- Front skin of a robot vacuum cleaner; it passes knocks to springs and switches.
- Datum: body axis, floor at z 0, nose toward −y; angles from the nose.
- It moves 3.5 mm back and 2 mm sideways. The wall behind has 155 mm radius; stay within 170.
- Below, at z 19: a strip on six 2.2 mm screws at radius 161, ±15°, ±50° and ±80.5°.
- Above: a sensor window from z 46 to 64 across ±72°, and a cap from z 64. The window's lower edge has a groove for a weld tongue, 0.86 mm wide and 0.9 mm deep, at radius 164.5.
- Inside, at radius 163: leaf springs press at ±17° and ±74°, z 35 to 41; switch levers touch at ±34°, z 27 to 30.
- Body stops reach x ±159.8 at z 22.5 to 25. The bumper slides on past them from the front.
- Behind the bumper's ends the body steps out to 160 mm radius, on a slope from y 7.2 at x ±140 to y 13 at x ±159.5.
- Worst knock: 3.6 kg at 0.29 m/s.
- 300,000 a year.

A tough skin of this length is a job for ABS and one injection mould. It opens upward, so the walls lean 0.55°.

The wall is 3 mm at the lower edge, with its outside at 166 mm radius. Toward the ends the plan turns in on 40 mm radii, so the robot slides off a door frame.

Across ±72° the skin stops at z 46 to make room for the window. Only the ends rise to z 64, where they carry the cap. A 0.9 mm tongue along the window's edge enters the window's groove, where the two are welded. The groove is just as deep, so a plain tongue would touch down together with the edges and leave nothing to melt. A pointed ridge, 0.6 mm wide and 0.4 mm high, therefore runs along the tongue's 0.7 mm wide top. As the window sinks home, the ridge's section of 0.13 mm² melts into the 0.08 mm gaps on both sides, which have room for 0.14 mm².

Eight ribs, 1.8 mm thick, stiffen the low band. They stand at ±24°, 40°, 58° and 66°, clear of every spring and lever contact. Six bosses take the strip's screws.

Low down, the turned-in ends would hit the body's stops during fitting. They are relieved there to x ±160.1, up to z 25.5.

The model, in CadQuery:

```python
"""Bumper."""

import math
import cadquery as cq

SIDES = (1, -1)  # left, right
DRAFT, SHUT_OFF = 0.55, 3  # the second where a mould's halves slide on each other
SMALL_PILOT = 1.75
SMALL_BOSS = 4.8
BUMPER_R = 166
SEAM = 25
BUMPER_Z = 19
WINDOW_Z = 46
CAP_Z = 64
STRIP_SCREW_R = 161
STRIP_SCREW_ANGLES = (15, 50, 80.5)
BUMPER_WALL = 3
BUMPER_END_R = 40
WINDOW_ANGLE = 72
STOP_POST_X = (157.2, 160.2)
BUMPER_RIB_ANGLES = (24, 40, 58, 66)


def polar(radius, angle, about=(0, 0)):
    return about[0] + radius * math.cos(math.radians(angle)), about[1] + radius * math.sin(math.radians(angle))


def both(*points):
    """Each point and its twin on the other side."""
    return [(side * x, *rest) for x, *rest in points for side in SIDES]


def lean(height, draft=DRAFT):
    """How far a drafted wall moves over this height."""
    return height * math.tan(math.radians(draft))


def ring(inner, outer, start, end, draft=DRAFT, angle=360):
    """A ring about Z, or the first part of one from +X, whose walls lean in on the way up."""
    shift = lean(end - start, draft)
    return (
        cq.Workplane("XZ")
        .polyline([(inner, start), (outer, start), (outer - shift, end), (inner + shift, end)])
        .close()
        .revolve(angle, (0, 0, 0), (0, 1, 0))
    )


def post(d, height):
    return cq.Solid.makeCone(d / 2, d / 2 - lean(height), height)


STRIP_SCREWS = both(*[polar(STRIP_SCREW_R, angle - 90) for angle in STRIP_SCREW_ANGLES])


def window_sector(short, start, end, widening=0):
    """The window's sector, whose sides move out by the widening on the way up."""
    apex = (0, -short)
    corners = [apex, polar(260, WINDOW_ANGLE - 90, apex), (0, -300), polar(260, -90 - WINDOW_ANGLE, apex)]
    wire = cq.Wire.makePolygon([cq.Vector(x, y, start) for x, y in corners], close=True)
    rise = widening / math.sin(math.radians(WINDOW_ANGLE))
    return cq.Workplane(obj=cq.Solid.extrudeLinear(wire, [], cq.Vector(0, rise, end - start)))


# wall: a wide arc with a tighter one at each end
bumper = ring(BUMPER_R - BUMPER_WALL, BUMPER_R, BUMPER_Z, CAP_Z, angle=170).rotate((0, 0, 0), (0, 0, 1), 185)
beyond_end = (
    cq.Workplane(cq.Plane(origin=(140, 0.6, 0), xDir=(-9.8, 40, 0), normal=(40, 9.8, 0)))
    .polyline([(0, BUMPER_Z), (30, BUMPER_Z), (30, CAP_Z), (-lean(CAP_Z - BUMPER_Z), CAP_Z)])
    .close()
    .extrude(45)
)
end = (
    ring(BUMPER_END_R - BUMPER_WALL, BUMPER_END_R, BUMPER_Z, CAP_Z, angle=60)
    .rotate((0, 0, 0), (0, 0, 1), -5)
    .translate((*polar(BUMPER_R - BUMPER_END_R, -5), 0))
    .cut(beyond_end)
)
bumper = bumper.union(end).union(end.mirror("YZ"))

# window
bumper = bumper.cut(window_sector(0, WINDOW_Z, CAP_Z + 1, lean(CAP_Z + 1 - WINDOW_Z)))

# Lets the bumper's ends pass the stops as it is fitted
passage_height = SEAM + 0.5 - (BUMPER_Z - 1)
passage_flare = 2 * lean(passage_height, SHUT_OFF)
stop_passage = (
    cq.Workplane("XY", origin=(0, 4, BUMPER_Z - 1))
    .rect(2 * STOP_POST_X[1] - 0.2 + passage_flare, 16 + passage_flare)
    .extrude(passage_height, taper=SHUT_OFF)
)
bumper = bumper.cut(stop_passage)

# weld tongue
tongue = (
    cq.Workplane("XY", origin=(0, 0, WINDOW_Z))
    .circle(BUMPER_R - 1.15)
    .circle(BUMPER_R - 1.85)
    .extrude(0.9)
    .intersect(window_sector(3, WINDOW_Z, WINDOW_Z + 0.9))
)
# pointed ridge, which melts as the window is welded on
ridge = ring(BUMPER_R - 1.8, BUMPER_R - 1.2, WINDOW_Z + 0.9, WINDOW_Z + 1.3, 35).intersect(
    window_sector(3.25, WINDOW_Z + 0.9, WINDOW_Z + 1.3, -lean(0.4, 35))
)
bumper = bumper.union(tongue).union(ridge)

# ribs
rib = (
    cq.Workplane("XY", origin=(0, -(BUMPER_R - BUMPER_WALL + 1) + 3.5 / 2, BUMPER_Z))
    .rect(1.8, 3.5)
    .extrude(WINDOW_Z - 1 - BUMPER_Z, taper=DRAFT)
)
for side in SIDES:
    for angle in BUMPER_RIB_ANGLES:
        bumper = bumper.union(rib.rotate((0, 0, 0), (0, 0, 1), side * angle))

# screw bosses, with cored holes for thread-forming screws
screws = cq.Workplane("XY", origin=(0, 0, BUMPER_Z)).pushPoints(STRIP_SCREWS)
bumper = bumper.union(screws.eachpoint(lambda loc: post(SMALL_BOSS, 7).moved(loc), True))
bumper = bumper.cut(screws.eachpoint(lambda loc: post(SMALL_PILOT, 8).moved(loc), True))

result = bumper
```
